One shaft design serves three places in a robot: two track sprockets and a hose reel. Distances run outward from the mounting face of its bearing housing.

- A gearmotor's hollow output, 25 mm bore with an 8 mm keyway, spans −154 to −66.
- Two 6206 bearings (30 × 62 × 16) sit at −58 to −42 and −20 to −4.
- A loose seal sleeve, 30 mm bore, fills −4 to 15.
- The driven hub has a 30 mm bore with an 8 mm keyway, from 15 to 67. It must be clamped endwise against sleeve and bearing.
- Peak torque is 180 N m. A track knock adds up to 6,500 N across the shaft at 60.
- The housing is sealed; the outer end sees water.
- 60 a year.

Bending at the outer bearing decides the steel. Its centre is at −12, so the knock has a 72 mm lever: 6,500 × 72 / 2,651 = 177 MPa on 30 mm. With 34 MPa of torsion this makes about 187 MPa combined. 42CrMo4 carries that with margin for the keyways.

It is turned from bar, 215 mm long, with the keyways milled and the steel zinc plated. A 38 mm collar between the bearings gives both a shoulder. Their seats are 30.01 mm, a light press; the hub's length is 29.97 and the gearbox end 24.98, so those parts slide on.

The keyways are 4 mm deep, 40 long under the hub and 50 in the gearbox. At peak torque the shorter key bears about 125 MPa. The shaft stops at 65, 2 mm inside the hub, so a washer and bolt in its M10 thread clamp the hub and not the shaft's own end.

The part in FreeCAD (millimetres):

```python
"""Drive shaft. Turns a sprocket or the reel"""

import math
import FreeCAD as App
import Part
from FreeCAD import Vector

PITCH = {3: 0.5, 4: 0.7, 5: 0.8, 6: 1, 8: 1.25, 10: 1.5, 12: 1.75}
CORE = {3: 2.5, 4: 3.3, 5: 4.2, 6: 5, 8: 6.8, 10: 8.5, 12: 10.2}
SEAT_PRESS = 0.01
SHAFT_BEARING, SHAFT_BEARING_ZS = (30, 62, 16), (-58, -20)  # 6206
SHAFT_SEAL = (38, 52, 7)
HOUSING_L = 62
GEARBOX_BORE = 25
GEARBOX_W = 92
GEARBOX_MID = -HOUSING_L - GEARBOX_W / 2
HUB_END = 67
KEY_W = 8
KEY_DEPTH = 4
END_THREAD = 22
HUB_KEY, GEARBOX_KEY = (40, 40), (GEARBOX_MID, 50)  # middle and length


def half_section(start, outside, edge=0.5):
    """Half the section of a round piece from z = start. Each step is (diameter, up to z).
    Square outer edges get a chamfer."""
    corners, z = [Vector(0, 0, start)], start
    for diameter, top in outside:
        corners += [Vector(diameter / 2, 0, z), Vector(diameter / 2, 0, top)]
        z = top
    corners.append(Vector(0, 0, z))
    outline = [corners[0]]
    for before, at, after in zip(corners, corners[1:], corners[2:]):
        a, b = at - before, after - at
        room = min(a.Length, b.Length) >= 2 * edge
        a.normalize()
        b.normalize()
        if room and a.cross(b).y < -0.9999:
            outline += [at - a * edge, at + b * edge]
        else:
            outline.append(at)
    outline += [corners[-1], corners[0]]
    return Part.Face(Part.makePolygon(outline))


def drilled(d, depth):
    """A blind hole with the point of its drill."""
    point = d / 2 / math.tan(math.radians(59))
    drill = Part.Face(Part.makePolygon([
        Vector(0, 0, 0), Vector(0, 0, -depth - point), Vector(d / 2, 0, -depth), Vector(d / 2, 0, 0), Vector(0, 0, 0)]))
    return drill.revolve(Vector(0, 0, 0), Vector(0, 0, 1), 360)


def tapped(d, depth):
    """A blind thread, drilled two pitches deeper."""
    thread = Part.makeCylinder(d / 2, depth, Vector(0, 0, -depth))
    return thread.fuse(drilled(CORE[d], depth + 2 * PITCH[d])).removeSplitter()


def keyway(shaft_d, middle, length, width=KEY_W, depth=KEY_DEPTH):
    """A round-ended keyway on the +x side of a shaft along Z."""
    slot = key_outline(length, width)
    slot.translate(Vector(shaft_d / 2 - depth, 0, middle))
    return slot.extrude(Vector(2 * depth, 0, 0))


def key_outline(length, width):
    r, h = width / 2, (length - width) / 2
    return Part.Face(Part.Wire([
        Part.LineSegment(Vector(0, r, -h), Vector(0, r, h)).toShape(),
        Part.Arc(Vector(0, r, h), Vector(0, 0, h + r), Vector(0, -r, h)).toShape(),
        Part.LineSegment(Vector(0, -r, h), Vector(0, -r, -h)).toShape(),
        Part.Arc(Vector(0, -r, -h), Vector(0, 0, -h - r), Vector(0, r, -h)).toShape(),
    ]))


d, (inner, outer), width = SHAFT_BEARING[0], SHAFT_BEARING_ZS, SHAFT_BEARING[2]
steps = [(GEARBOX_BORE - 0.02, -HOUSING_L), (d + SEAT_PRESS, inner + width), (SHAFT_SEAL[0], outer), (d + SEAT_PRESS, outer + width + 1), (d - 0.03, HUB_END - 2)]
part = half_section(-HOUSING_L - GEARBOX_W + 4, steps).revolve(Vector(0, 0, 0), Vector(0, 0, 1), 360)
part = part.cut(keyway(d, *HUB_KEY))
part = part.cut(keyway(GEARBOX_BORE, *GEARBOX_KEY))
part = part.cut(tapped(10, END_THREAD).translated(Vector(0, 0, HUB_END - 2)))

result = part
Part.show(result)
```
